Body of a hand rivet press: it guides a plunger above a die and carries the closing force. Heights are from the bench, distances from the plunger's axis.

- Plunger: 13.95 mm diameter; lower end at 120.7 mm, moving down 29.1 mm
- Return spring: 20 mm outside, foot at 137 mm; the axis of its 2.3 mm cross pin rises to 184.2 mm
- Lever: 7.95 mm pin, 34 mm ahead, 229.5 mm high, with 33.5 mm between its head and clip; tongue 11.7 mm wide; heel rests at 217.5 mm; lobe, 18 mm wide, descends to 210.6 mm, or lower without tools
- Die holder: 9.55 x 17 mm shank, shoulder at 27.5 mm; M5 x 30 clamp screw from the front at 22.5 mm
- 4 mm punch waste falls through the holder; clear it with the press screwed down
- Throat: 95 mm or more
- Once: 4 kN down on the holder, 3.4 kN up on the pin
- Two M5 bench screws
- Footprint 250 x 80 mm, 5 kg at most
- Dry workshop; 3,000 a year

The force runs round an open C, so the column needs depth. I make it 59 mm deep, with a 28 mm rim round a 12 mm web to save mass, and set the throat at 107.5 mm.

Grey iron, sand cast, suits this shape at 3,000 a year. The mould parts on the centre plane, all faces but two draft by 1.5 degrees or more, and nothing needs a core: bores, ear slot and chute are cut from solid. The two are the underside and the boss top, drawn flat: the pattern needs 2 mm of drafted stock on each, to be milled off.

The lower guide ends at 137 mm to seat the spring. The upper one starts at 187.5 mm, clear of the cross pin. A 24 mm spot face at 208 mm gives the lobe room. Across the bore the head is weakest: 3.4 kN x 34 mm / 1,260 mm³ = 92 MPa. The 2 mm corner behind it is sharper than I like, so the first castings get a proof load.

The ears are 32 mm wide over a 12 mm slot. The socket opens into a 16 x 10 mm chute that leads out at the side. The bench holes go through the base only: carried on upward, they would nick the arm's rim by 0.25 mm, so drill them from below.

The model, in CadQuery:

```python
"""Frame."""

import math

import cadquery as cq

DRAFT = 1.5
SLOPE = math.tan(math.radians(DRAFT))
BASE_REAR, BASE_W, BASE_H, BASE_CORNER = -167.5, 60, 24, 12
BOSS_X, BOSS_R, BOSS_Z = 3, 32, 27.5
BACK_X, THROAT_X, WINDOW_X, GUIDE_X, EAR_X, FRONT_X = -166.5, -107.5, -17.5, 14.5, 19, 48
ARM_Z, GUIDE_Z, BACK_Z, HEAD_Z, TOP_Z, EAR_Z = 126.5, 137, 173.5, 187.5, 209.5, 242
RIM_W, HEAD_W = 28, 32
EDGE_R, FOOT_R, WINDOW_R, SMALL_R = 3, 4.5, 2, 1
FOOT_Z, SPLAY = 10, 20  # the column's front sweeps out into the base
WEB_T = 12
FRAME_OUTLINE = [  # x, z, corner radius
    (BACK_X, FOOT_Z, 0), (THROAT_X + SPLAY, FOOT_Z, 0), (THROAT_X, FOOT_Z + SPLAY, 14),
    (THROAT_X, ARM_Z, 28), (WINDOW_X, ARM_Z, 6),
    (WINDOW_X, HEAD_Z, WINDOW_R), (FRONT_X - 1.5, HEAD_Z, 8), (FRONT_X, EAR_Z, 14), (EAR_X, EAR_Z, 14),
    (EAR_X, TOP_Z, 6), (-39.5, TOP_Z, 8), (-68.5, BACK_Z, 8), (BACK_X, BACK_Z, 93)]
WEB_OUTLINE = [
    (-156, 33, 12), (-117, 33, 12), (-117, 135.5, 37), (-27.5, 135.5, 14),
    (-27.5, 207, 8), (-63.5, 164, 12), (-156, 164, 84)]
BASE_OUTLINE = [  # x, y, corner radius
    (BASE_REAR, 0, 0), (BASE_REAR + (BASE_W / 2 - BASE_CORNER) * SLOPE, BASE_CORNER - BASE_W / 2, BASE_CORNER),
    (BASE_REAR + BASE_CORNER, -BASE_W / 2, EDGE_R), (0, -BASE_W / 2, 0), (0, 0, 0)]
GUIDE_OUTLINE = [
    (-34, 0, 0), (-34, -10, 0), (-20, -HEAD_W / 2, 8), (GUIDE_X - HEAD_W / 2 * SLOPE, -HEAD_W / 2, 9), (GUIDE_X, 0, 0)]
FLARE_OUTLINE = [  # the rim widens into the head
    (BASE_REAR, -HEAD_W, 0), (BASE_W, -HEAD_W, 0), (BASE_W, -HEAD_W / 2, 0),
    (-37, -HEAD_W / 2, 8), (-43, -RIM_W / 2, 8), (BASE_REAR, -RIM_W / 2, 0)]
WEB_DRAFT, WEB_R = 12, 3
FLUTE_X, FLUTE_Z, FLUTE_R, FLUTE_DEPTH = 31, 200, 5, 3
BENCH_X, BENCH_PITCH, BENCH_D = -86, 33, 5.5  # clearance for M5
BORE_D = 14
SPOT_D, SPOT_Z = 24, TOP_Z - 1.5  # spot face on the head, room for the lobe at the end of the stroke
SOCKET_D = 9.6  # takes the 3/8 inch shank of a lower die
CHUTE_W, CHUTE_H = 16, 10  # lets the slugs out at the far side of the base
PIVOT_X, PIVOT_Z, PIVOT_D = 34, 229.5, 8
SLOT_W = 12
BASE_SCREW_D = 5
BASE_SCREW_Z = 22.5
BASE_CLEAR_D, BASE_THREAD_X = BENCH_D, 15  # a clearance hole leads through the nose to the thread
HEEL_DROP = 12
SLOT_Z = PIVOT_Z - HEEL_DROP


def near(x, y, z):
    """Selects the edge or vertex whose centre is nearest to a point."""
    return cq.selectors.NearestToPointSelector((x, y, z))


def rounded(corners):
    """A polygon from rows of x, y and corner radius."""
    points = [corner[:2] for corner in corners]
    shape = cq.Sketch().polygon(points + points[:1])
    for x, y, radius in corners:
        if radius:
            shape = shape.vertices(near(x, y, 0)).fillet(radius).reset()
    return shape


def drafted(corners, height, angle):
    """A counterclockwise outline raised from z = 0, its sides leaning in by the angle."""
    inset = height * math.tan(math.radians(angle))
    up = cq.Vector(0, 0, 1)
    points = [cq.Vector(x, y, 0) for x, y, _ in corners]
    count = len(points)
    faces, low, high = [], [], []
    # A cone at each round corner, a mitre at each sharp one
    for i, (_, _, radius) in enumerate(corners):
        before = (points[i] - points[i - 1]).normalized()
        after = (points[(i + 1) % count] - points[i]).normalized()
        first, last = up.cross(before), up.cross(after)
        if not radius:
            mitre = (first + last) * (inset / (1 + first.dot(last)))
            low.append([points[i]] * 3)
            high.append([points[i] + mitre + up * height] * 3)
            continue
        turn = math.atan2(before.cross(after).z, before.dot(after))
        side = math.copysign(1, turn)
        normals = [first, (first + last).normalized(), last]
        setback = radius * math.tan(abs(turn) / 2)
        centre = points[i] - before * setback + first * (side * radius)
        low.append([centre - normal * (side * radius) for normal in normals])
        high.append([centre - normal * (side * radius - inset) + up * height for normal in normals])
        profile = cq.Wire.makePolygon([centre, low[i][0], high[i][0], centre + up * height], close=True)
        wedge = cq.Solid.revolve(profile, [], math.degrees(abs(turn)), centre, centre + up * side)
        faces.append(cq.Workplane(obj=wedge).faces("%CONE").val())
    # Flat sides between the corners
    for i in range(count):
        j = (i + 1) % count
        outline = cq.Wire.makePolygon([low[i][2], low[j][0], high[j][0], high[i][2]], close=True)
        faces.append(cq.Face.makeFromWires(outline))
    # Both ends
    for arcs in (low, high):
        edges = []
        for i in range(count):
            if corners[i][2]:
                edges.append(cq.Edge.makeThreePointArc(*arcs[i]))
            edges.append(cq.Edge.makeLine(arcs[i][2], arcs[(i + 1) % count][0]))
        faces.append(cq.Face.makeFromWires(cq.Wire.assembleEdges(edges)))
    return cq.Solid.makeSolid(cq.Shell.makeShell(faces))


def half_body():
    """Column, arm and head on the -y side of the parting."""
    plane = cq.Plane.named("XZ")
    body = cq.Workplane(obj=drafted(FRAME_OUTLINE, HEAD_W / 2, DRAFT).moved(plane.location))
    body = body.cut(cq.Workplane("XY").placeSketch(rounded(FLARE_OUTLINE)).extrude(EAR_Z))
    body = body.faces("<Y").edges(">Z").fillet(EDGE_R)
    # Sunk web
    plane = cq.Plane.named("XZ", (0, -WEB_T / 2, 0))
    web = cq.Workplane(obj=drafted(WEB_OUTLINE, RIM_W / 2, -WEB_DRAFT).moved(plane.location))
    body = body.cut(web)
    body = body.edges(near(-156, -WEB_T / 2, 62.5) + near(-156, -RIM_W / 2, 62.5)).fillet(WEB_R)
    # Flute in the head
    diagonal = FLUTE_R * math.sqrt(0.5)
    flute = (
        cq.Workplane("XY", origin=(FLUTE_X, FLUTE_DEPTH - FLUTE_R - HEAD_W / 2, FLUTE_Z))
        .moveTo(-FLUTE_R, 0)
        .threePointArc((-diagonal, -diagonal), (0, -FLUTE_R))
        .lineTo(FRONT_X, -FLUTE_R)
        .lineTo(FRONT_X, 0)
        .close()
        .revolve(360, (0, 0, 0), (1, 0, 0))
    )
    return body.cut(flute)


def half_guide():
    """The lower guide, which grows out of the rim."""
    return (
        cq.Workplane("XZ")
        .center(0, (ARM_Z + GUIDE_Z) / 2)
        .rect(-THROAT_X, GUIDE_Z - ARM_Z)
        .extrude(HEAD_W, taper=DRAFT)
        .intersect(cq.Workplane("XY").placeSketch(rounded(GUIDE_OUTLINE)).extrude(TOP_Z))
        .edges("|X")
        .edges("<Y")
        .fillet(SMALL_R)
    )


def frame_casting():
    """The frame before drilling: one half is drafted from the parting at y = 0, then mirrored."""
    side = BASE_W / 2
    # Base, with the column and the boss blended into it
    frame = (
        cq.Workplane("YZ", origin=(BASE_REAR - side, 0, 0))
        .polyline([(0, 0), (0, BASE_H), (-BASE_W, BASE_H - BASE_W * SLOPE), (-BASE_W, 0)])
        .close()
        .extrude(2 * (side - BASE_REAR))
        .union(half_body())
    )
    frame = frame.edges(
        near((BACK_X + THROAT_X) / 2, -RIM_W / 2, BASE_H - RIM_W / 2 * SLOPE)
    ).fillet(FOOT_R)
    boss = (
        cq.Workplane("XZ", origin=(BOSS_X, 0, BOSS_Z))
        .polyline([(0, 0), (-BOSS_R, 0), (-BOSS_R - 10, -10), (0, -10)])
        .close()
        .revolve(180, (0, 0, 0), (0, 1, 0))
    )
    frame = frame.union(boss)
    frame = (
        frame.edges()
        .filter(lambda edge: -BOSS_R - 10 < edge.positionAt(0.5).y < -side - 1)
        .fillet(EDGE_R)
    )
    # Round nose and rear corners
    nose = (
        cq.Workplane("XY")
        .lineTo(0, -side)
        .threePointArc((side * math.sqrt(0.5), -side * math.sqrt(0.5)), (side, 0))
        .close()
        .extrude(2 * BASE_H)
    )
    plan = cq.Workplane("XY").placeSketch(rounded(BASE_OUTLINE)).extrude(2 * BASE_H).union(nose)
    waste = (
        cq.Workplane("XY")
        .center(0, -1.5 * BASE_W)
        .rect(-3 * BASE_REAR, 3 * BASE_W)
        .extrude(2 * BASE_H)
        .cut(plan)
    )
    frame = frame.cut(waste)
    frame = frame.edges(near(0, -side, BOSS_Z)).fillet(SMALL_R)
    frame = frame.union(half_guide())
    frame = frame.edges(near(WINDOW_X, -RIM_W / 4, GUIDE_Z)).fillet(WINDOW_R)
    return frame.mirror("XZ", union=True)


frame = frame_casting()

# Guides, socket and bench holes
frame = frame.cut(cq.Workplane("XY", origin=(0, 0, ARM_Z - 1)).circle(BORE_D / 2).extrude(EAR_Z))
frame = frame.cut(cq.Workplane("XY").circle(SOCKET_D / 2).extrude(BOSS_Z))
frame = frame.cut(
    cq.Workplane("XY")
    .pushPoints([(BENCH_X, -BENCH_PITCH / 2), (BENCH_X, BENCH_PITCH / 2)])
    .circle(BENCH_D / 2)
    .extrude(BASE_H)  # through the base only, clear of the arm's rim
)

# Spot face under the lobe, and the slug chute
frame = frame.cut(cq.Workplane("XY", origin=(0, 0, SPOT_Z)).circle(SPOT_D / 2).extrude(EAR_Z - SPOT_Z))
frame = frame.cut(
    cq.Workplane("XY").center(0, BASE_W / 2).slot2D(BASE_W + CHUTE_W, CHUTE_W, 90).extrude(CHUTE_H)
)

# Slot between the ears, pivot hole and the base screw's thread
frame = frame.cut(
    cq.Workplane("XY", origin=(PIVOT_X, 0, SLOT_Z)).box(40, SLOT_W, 40, centered=(True, True, False))
)
frame = frame.cut(
    cq.Workplane("XZ", origin=(PIVOT_X, HEAD_W, PIVOT_Z)).circle(PIVOT_D / 2).extrude(2 * HEAD_W)
)
frame = frame.cut(
    cq.Workplane("YZ", origin=(0, 0, BASE_SCREW_Z)).circle(BASE_SCREW_D / 2).extrude(BASE_W)
)
frame = frame.cut(
    cq.Workplane("YZ", origin=(BASE_THREAD_X, 0, BASE_SCREW_Z)).circle(BASE_CLEAR_D / 2).extrude(BASE_W)
)

result = frame
```
